This plate is the bottom of a 307 kg mobile robot, 30 mm above the floor; the steel chassis walls stand on it. From its centre, x forward, in mm: castors sweep 86 radius at (440, ±245) and (-420, ±210). Drive wheels 180 x 50 stand at (0, ±250), with 20 wide rockers inboard from y 200. Floor locks with 50 pads stand at (285, ±300), each on four M6 in a 56 square, and push up with 2,030 N at worst. Rocker bearings at (-122, ±251) bring 1,435 N each on four M8 in a 36 square. Rubber buffers screw in by M6 at (105, ±213) and (-285, ±213), the battery by M8 at (-293 and -77, ±130). A camera looks down at (92, 0), and small electrics take M5, as do the stays behind the side skirts, at (±207 and ±223, ±334.5). A bumper rail, 1,097 x 707 inside with 73 corner chamfers, surrounds the edge; M4 bumper screws enter each long edge at x ±27. We need 150 a year.

Everything that touches the ground passes through or bolts to this plate, so it is one flat laser-cut piece of S235 that sets most positions in one go. At 8 mm thick an M8 thread gets one diameter of engagement, so no nuts are needed underneath. The M4 threads in the edge keep 2 mm of steel above and below.

The castor holes are 184 mm across, 6 mm clear of the swing. The front ones leave a web of about 10 mm at the corner chamfers, which the welded rail backs. The wheel openings are 170 x 108 mm and reach inward to y 191, so the rocker can dip into them too. The lock holes are 54 mm for the 50 mm pads.

The outline follows the rail, with 3 mm corner radii for its bends. The plate weighs about 39 kg, which is useful so low down. Powder coat follows welding.

The model, in build123d:

```python
"""Floor plate."""

from math import cos, hypot, radians, sin, sqrt
from types import SimpleNamespace as Sizes
from build123d import *

PITCH = {3: 0.5, 4: 0.7, 5: 0.8, 6: 1.0, 8: 1.25, 10: 1.5}
BASE_L = 1100
BASE_W = 710
CORNER = 74
SKIN = 1.5
CLEARANCE = 30
FLOOR_T = 8
DECK_Z = 338
FLOOR_Z = CLEARANCE + FLOOR_T
BUMPER_RAIL = (25, 3)
BUMPER_SCREW_X = 27
BUMPER_SCREW_Z = CLEARANCE + FLOOR_T / 2
EYE_BODY = (90, 25, 25)
WALL_Y = 195
BRIDGE_Z = 128
BRIDGE_T = 8
STAY_W = 32
ANGLE_FOOT = 27
SKIRT_STAYS = (215, 200)
FRONT_CASTOR = (440, 245)
REAR_CASTOR_X = -420
CASTOR_WELL = 184
WHEEL_WELL = (170, 108)
ROCKER_Y = 200
ROCKER_T = 20
PIVOT = (-122, -15)
SIDE_PLAY = 0.2
BLOCK_SIZE = (56, 60, 57)
BLOCK_HOLES = (36, 36)
BUFFER_Y = 213
NOSE = (105, 68)
HEEL = (-285, 64)
LOCK_AT = (285, 300)
LOCK_HOLES = 56
PAD_D = 50
FLOOR_EYE_X = 92
EAR = 16
EAR_T = 3
CASES = {
    "Battery": Sizes(size=(200, 350, 215), z=FLOOR_Z, at=(-185, 0), turn=0, rows=(-130, 130), m=8, fins=0),
    "Floor camera": Sizes(size=(50, 50, 70), z=FLOOR_Z, at=(FLOOR_EYE_X, 0), turn=90, rows=(0,), m=5, fins=0),
    "Wheel driver": Sizes(size=(150, 56, 105), z=FLOOR_Z, at=(200, 150), turn=0, rows=(0,), m=5, fins=9),
    "Contactor": Sizes(size=(48, 44, 62), z=FLOOR_Z, at=(168, 75), turn=0, rows=(0,), m=5, fins=0),
    "Main fuse": Sizes(size=(56, 44, 36), z=FLOOR_Z, at=(172, 0), turn=0, rows=(0,), m=5, fins=0),
    "Charge relay": Sizes(size=(44, 30, 45), z=FLOOR_Z, at=(92, -85), turn=90, rows=(0,), m=5, fins=0),
    "Precharge unit": Sizes(size=(44, 30, 45), z=FLOOR_Z, at=(92, 85), turn=90, rows=(0,), m=5, fins=0),
    "Network switch": Sizes(size=(90, 30, 95), z=FLOOR_Z, at=(180, 262), turn=0, rows=(0,), m=5, fins=0),
    "Inlet relay": Sizes(size=(44, 30, 45), z=BRIDGE_Z + BRIDGE_T, at=(348, 105), turn=90, rows=(0,), m=5, fins=0),
    "Converter": Sizes(size=(160, 76, 46), z=FLOOR_Z, at=(268, 0), turn=90, rows=(0,), m=5, fins=10),
    "Computer": Sizes(size=(200, 110, 62), z=BRIDGE_Z + BRIDGE_T, at=(-398, 0), turn=90, rows=(0,), m=5, fins=14),
    "Safety controller": Sizes(size=(110, 100, 72), z=BRIDGE_Z + BRIDGE_T, at=(395, -80), turn=90, rows=(0,), m=5, fins=0),
    "Terminal block": Sizes(size=(110, 50, 42), z=BRIDGE_Z + BRIDGE_T, at=(395, 80), turn=90, rows=(0,), m=5, fins=0),
    "Arm controller": Sizes(size=(290, 170, 250), z=DECK_Z + 8, at=(335, 0), turn=90, rows=(-55, 55), m=6, fins=0),
}


def corners(length, width):
    return [(x * length / 2, y * width / 2) for x in (-1, 1) for y in (-1, 1)]


def outline(points, plane=Plane.XY, rounds=()):
    """A polygon on a plane. rounds: (radius, indices of the corners that take it)."""
    with BuildSketch(plane) as sketch:
        with BuildLine():
            Polyline(*points, close=True)
        make_face()
        for radius, which in rounds:
            fillet([v for v in sketch.vertices() if any(hypot(v.X - points[k][0], v.Y - points[k][1]) < 1e-6 for k in which)], radius)
    return sketch.sketch


def disc(diameter, plane=Plane.XY, at=((0, 0),)):
    with BuildSketch(plane) as sketch:
        with Locations(*at):
            Circle(diameter / 2)
    return sketch.sketch


def pad(length, width, radius, plane=Plane.XY, at=((0, 0),)):
    """A rectangle with round corners; a slot where the radius is half of the shorter side."""
    with BuildSketch(plane) as sketch:
        with Locations(*at):
            if radius == 0:
                Rectangle(length, width)
            elif radius == min(length, width) / 2:
                SlotOverall(max(length, width), min(length, width), rotation=90 * (width > length))
            else:
                RectangleRounded(length, width, radius)
    return sketch.sketch


def octagon(length, width, corner):
    a, b = length / 2, width / 2
    return [(a, corner - b), (a, b - corner), (a - corner, b), (corner - a, b), (-a, b - corner), (-a, corner - b), (corner - a, -b), (a - corner, -b)]


def rise(sketch, height, plane=Plane.XY):
    extrude(sketch, height, dir=plane.z_dir)


def sink(sketch, depth, plane=Plane.XY):
    extrude(sketch, depth, dir=-plane.z_dir, mode=Mode.SUBTRACT)


def drill(plane, points, diameter, depth):
    """Holes that enter at the plane and run against its normal."""
    sink(disc(diameter, plane, points), depth, plane)


def tap_blind(plane, points, thread, depth):
    drill(plane, points, round(thread - PITCH[thread] + 0.01, 1), depth + 3 * PITCH[thread])
    drill(plane, points, thread, depth)


def radial(distance, angle, z=0.0):
    """An upright plane that looks outward, that far from the z axis; its y is up."""
    out = Vector(cos(radians(angle)), sin(radians(angle)), 0)
    return Plane(out * distance + Vector(0, 0, z), (-out.Y, out.X, 0), out)


def level(z, way=1):
    return Plane((0, 0, z), (1, 0, 0), (0, 0, way))


def base_line(inset):
    """The base's outline, so far inside its covers."""
    return octagon(BASE_L - 2 * inset, BASE_W - 2 * inset, CORNER - inset * (2 - sqrt(2)))


def case_holes(name):
    """Where a bought case's screws stand, in its own coordinates."""
    case = CASES[name]
    return [(way * (case.size[0] + EAR) / 2, y) for way in (-1, 1) for y in case.rows]


def case_places(name):
    case = CASES[name]
    return [Location((case.at[0], way * case.at[1], case.z), (0, 0, case.turn)) for way in ((1, -1) if name in ("Wheel driver", "Contactor") else (1,))]


def case_screws(*names):
    return [place * Pos(*hole, EAR_T) for name in names for place in case_places(name) for hole in case_holes(name)]


def plan(places):
    return [(place.position.X, place.position.Y) for place in places]


def side_points(points):
    return [(x, way * y) for way in (-1, 1) for x, y in points]


FLOOR_CASES = ["Floor camera", "Wheel driver", "Contactor", "Main fuse", "Charge relay", "Precharge unit", "Converter", "Network switch"]
BLOCK_Y = ROCKER_Y + ROCKER_T + 1 + SIDE_PLAY + BLOCK_SIZE[1] / 2
BLOCK_SCREWS = side_points([(PIVOT[0] + x, BLOCK_Y + y) for x, y in corners(*BLOCK_HOLES)])
EYE_FOOT_Y = BASE_W / 2 - SKIN - 0.5 - EYE_BODY[2]
EYE_FOOT_SCREWS = side_points([(x, EYE_FOOT_Y + 13) for x in (-58, 58)])
CHARGE_X = BASE_L / 2 - SKIN - 0.5
CHARGE_SCREWS = [(CHARGE_X - 20, y) for y in (-56, 56)]
CASTORS = side_points([(REAR_CASTOR_X, ROCKER_Y + ROCKER_T / 2)]) + side_points([FRONT_CASTOR])
BUFFERS = side_points([(x, BUFFER_Y) for x, _ in (NOSE, HEEL)])
LOCKS = side_points([LOCK_AT])
LOCK_SCREWS = [(x + u, y + v) for x, y in LOCKS for u, v in corners(LOCK_HOLES, LOCK_HOLES)]
STAY_HOLES = [(way * STAY_W / 4, ANGLE_FOOT - 8) for way in (-1, 1)]
STAY_SCREWS = side_points([(way * SKIRT_STAYS[0] + x, BASE_W / 2 - SKIN - y) for way in (-1, 1) for x, y in STAY_HOLES])
FLOOR_EDGES = [radial(BASE_W / 2 - SKIN, side, BUMPER_SCREW_Z - CLEARANCE) for side in (270, 90)]
BUMPER_SCREWS, BUMPER_THREAD = [(-BUMPER_SCREW_X, 0), (BUMPER_SCREW_X, 0)], 11

top = level(FLOOR_T)
with BuildPart() as floor:
    rise(outline(base_line(SKIN), rounds=[(BUMPER_RAIL[1], range(8))]), FLOOR_T)
    drill(top, CASTORS, CASTOR_WELL, FLOOR_T)
    sink(pad(*WHEEL_WELL, 10, top, side_points([(0, WALL_Y - 4 + WHEEL_WELL[1] / 2)])), FLOOR_T)
    drill(top, [(FLOOR_EYE_X, 0)], 36, FLOOR_T)
    drill(top, plan(case_screws(*FLOOR_CASES)) + EYE_FOOT_SCREWS + STAY_SCREWS + CHARGE_SCREWS, 5, FLOOR_T)
    drill(top, BUFFERS + LOCK_SCREWS, 6, FLOOR_T)
    drill(top, plan(case_screws("Battery")) + BLOCK_SCREWS, 8, FLOOR_T)
    drill(top, LOCKS, PAD_D + 4, FLOOR_T)
    for edge in FLOOR_EDGES:
        tap_blind(edge, BUMPER_SCREWS, 4, BUMPER_THREAD)

result = floor.part
```
